Each side of our PCR cabinet needs a fixed window that lets in daylight and shows the work, yet keeps the UV-C used between sessions inside.

It stands in a recess 705 mm high. Measured from the upright rear face of the recess, the front face is 545 mm away at the bottom and 483.3 mm at the top, so it leans back 5 degrees. The steel panel behind has an opening whose edge lies 10 mm inside the recess at the bottom, top and front, and 12 mm at the rear. A 2 mm rubber frame lies on that panel. On the chamber side, angles with 1 mm foam tape stand 8 mm from the panel. The room left round the edge is filled with silicone, which carries the weight.

Expect wiping with 70% ethanol and knocks when the cabinet is wheeled through doors. Left and right are mirror images. We need 600 a year.

Clear plastics are poor here: ethanol crazes acrylic, and UV-C yellows polycarbonate. Soda-lime glass takes both, and it absorbs the UV-C while passing visible light.

Because it can be knocked, the pane is toughened. Toughened glass can't be cut afterwards, so the outline is cut and ground first. It is a plain four-sided shape without holes; the angles clamp it, so nothing has to pass through it.

The thickness is 5 mm, which fills the 8 mm between panel and angles once the rubber and tape are in. The pane then weighs 0.356 m² x 5 x 2.5 = 4.5 kg, which one person can lift in.

It is 701 mm high, 538.8 mm long below and 477.5 mm above. That leaves 2 mm for silicone at the bottom, top and front and 4 mm at the rear, and the edge still laps the panel by 8 mm all round. Turned over, the pane fits the other side.

The model, in FreeCAD:

```python
"""Side window, drawn flat: x runs rearward, y upward as fitted. The recess has its rear face at x = 283 and its middle height at y = 0."""

import math

import FreeCAD as App
import Part
from FreeCAD import Vector

DEPTH = 620
BASE = 675
SLOPE, POST_Y = 5, -15  # lean of the front, and where it starts
POST_D = 58
WORKTOP = 730
CEILING = 1435
REAR_Y = 590
WINDOW_ROOM = 2
GLASS = 5


def front_y(z, d=0):
    """y at height z, d behind the face of the posts."""
    return POST_Y + (z - BASE) * math.tan(math.radians(SLOPE)) + d / math.cos(math.radians(SLOPE))


def window_outline(inset, rear=REAR_Y + 1):
    """The side window in y and z, so far inside its recess, and 2 mm further at the rear."""
    low, high = WORKTOP + inset, CEILING - inset
    return [(front_y(low, POST_D + inset), low), (rear - inset, low), (rear - inset, high), (front_y(high, POST_D + inset), high)]


def window_shape(*edges):
    return [Vector(y - DEPTH / 2, z - (WORKTOP + CEILING) / 2, 0) for y, z in window_outline(*edges)]


points = window_shape(WINDOW_ROOM)
pane = Part.Face(Part.makePolygon(points + points[:1])).extrude(Vector(0, 0, GLASS))

result = pane
Part.show(result)
```
